This body holds a vehicle's rack and pinion in mesh; 200 a year, outdoors. From its foot, on the upright pinion's axis: a 6001 bearing sits at z = 5 to 13 and a 6202 at z = 54 to 65, with teeth 30 mm across between them. The rack runs along x at y = 22, z = 29 in two pressed bushes, 26 across and 16 deep, each clocked by a 6 mm dowel from below at (±24, 24). A sprung 14 mm yoke with an M16 plug presses on the rack from +y. M6 screws enter the foot at (±24, -24) and (±24, 50). Above sits an 80 mm round motor stool on four M5 screws on a 70 mm circle, below an encoder with a 22 mm pilot and two M3 screws at x = ±17.5. The rack pushes with 1.9 kN at peak.

Everything hangs on the 22 mm between pinion and rack, so both bearing seats and the rack's bore belong in one solid piece. At 200 a year I mill it from 6061, 64 x 94 x 62, from four sides.

The bores narrow downwards, 34.98, 32, 27.98 and 22, so all are cut from above in one setting and stay in line. The 32 clears the teeth by 1 all round. The upper seat is only 8 deep: its bearing stands 3 proud and centres the stool.

The dowel holes, 5.98 and 18 deep, break into the rack's bore at z = 16, so each dowel enters its bush. The M5 threads stop above that bore, with their drill ending about 2 mm short of it. Beyond the stool, the block is cut down to z = 45, which leaves 8 over the yoke's plug.

The part in CadQuery (millimetres):

```python
"""Steering housing."""

import math
import cadquery as cq

SEAT_TIGHT = 0.02
LEAD_IN = 0.8  # the chamfer at the mouth of a milled seat
MODULE = 1.5
PINION_TEETH = 18
RACK_D = 20
RACK_AXIS = 29
GEAR_HALF, GEAR_H, GEAR_BACK, GEAR_FEET = 32, 62, 62, ((24, -24), (24, 50))
RACK_BUSH_D = 26
RACK_BUSH_L = 16
LOWER_BEARING, UPPER_BEARING, LOWER_SEAT, UPPER_SEAT = (12, 28, 8), (15, 35, 11), 5, 54  # 6001 and 6202
STOOL_D = 80
GEARBOX_CIRCLE = 70
YOKE_D = 14
YOKE_PLUG = (16, 14)
ENCODER_SCREW_X = 17.5
DOWEL = (6, 22)
DOWEL_PROUD = 4
DOWEL_OFFSET = 2
DOWEL_TIGHT = 0.02
PITCH_R = MODULE * PINION_TEETH / 2
RACK_CENTRES = PITCH_R + RACK_D / 2 - MODULE
GEAR_STEP = RACK_AXIS + 16
GEAR_BORES = ((22, 0), (LOWER_BEARING[1] - SEAT_TIGHT, LOWER_SEAT), (32, LOWER_SEAT + LOWER_BEARING[2] + 1), (UPPER_BEARING[1] - SEAT_TIGHT, UPPER_SEAT))  # diameter and floor
BOTH = (-1, 1)


def tap(d, pitch, depth):
    """Blind tapped hole, drilled three pitches deeper than the thread."""
    core = round(d - pitch + 0.001, 1)
    bottom = depth + 3 * pitch
    return (
        cq.Workplane("XZ")
        .polyline([(0, 0), (d / 2, 0), (d / 2, depth), (core / 2, depth), (core / 2, bottom), (0, bottom + 0.3 * core)])
        .close()
        .revolve(360, (0, 0, 0), (0, 1, 0))
    )


GEAR_SCREWS = [(s * x, y, 0) for x, y in GEAR_FEET for s in BOTH]
GEAR_DOWELS = [(s * (GEAR_HALF - RACK_BUSH_L / 2), RACK_CENTRES + DOWEL_OFFSET) for s in BOTH]
STOOL_SCREW = GEARBOX_CIRCLE / 2 * math.cos(math.radians(45))
STOOL_SCREWS = [(sx * STOOL_SCREW, sy * STOOL_SCREW, GEAR_H) for sx in BOTH for sy in BOTH]
GEAR_SEATS = ((GEAR_BORES[3][0], GEAR_H), (GEAR_BORES[1][0], GEAR_BORES[2][1]))  # diameter and mouth of each bearing seat

part = (
    cq.Workplane("XY", origin=(0, -GEAR_HALF, 0))
    .box(2 * GEAR_HALF, GEAR_HALF + GEAR_BACK, GEAR_H, centered=(True, False, False))
    .edges("|Z")
    .fillet(5)
)
step_y = STOOL_D / 2 + 2
part = part.cut(
    cq.Workplane("XY", origin=(0, step_y, GEAR_STEP))
    .box(2 * GEAR_HALF, GEAR_BACK - step_y, GEAR_H - GEAR_STEP, centered=(True, False, False))
)

# pinion bores and bearing seats
for d, floor in GEAR_BORES:
    part = part.cut(cq.Workplane("XY", origin=(0, 0, floor)).circle(d / 2).extrude(GEAR_H))
for d, mouth in GEAR_SEATS:
    part = (
        part.edges("%CIRCLE")
        .filter(lambda e: abs(e.radius() - d / 2) < 1e-3 and abs(e.Center().z - mouth) < 1e-3)
        .chamfer(LEAD_IN)
    )

# dowels, rack and yoke
part = part.cut(
    cq.Workplane("XY").pushPoints(GEAR_DOWELS).circle((DOWEL[0] - DOWEL_TIGHT) / 2).extrude(DOWEL[1] - DOWEL_PROUD)
)
part = part.cut(
    cq.Workplane("YZ", origin=(-GEAR_HALF, RACK_CENTRES, RACK_AXIS)).circle(RACK_BUSH_D / 2).extrude(2 * GEAR_HALF)
)
for d, depth in ((YOKE_D, GEAR_BACK - RACK_CENTRES), YOKE_PLUG):
    part = part.cut(cq.Workplane("XZ", origin=(0, GEAR_BACK, RACK_AXIS)).circle(d / 2).extrude(depth))

# tapped holes
stool_tap = tap(5, 0.8, 14.5).rotate((0, 0, 0), (1, 0, 0), 180)
for p in STOOL_SCREWS:
    part = part.cut(stool_tap.translate(p))
for p in GEAR_SCREWS:
    part = part.cut(tap(6, 1, 12).translate(p))
for s in BOTH:
    part = part.cut(tap(3, 0.5, 7).translate((s * ENCODER_SCREW_X, 0, 0)))

result = part
```
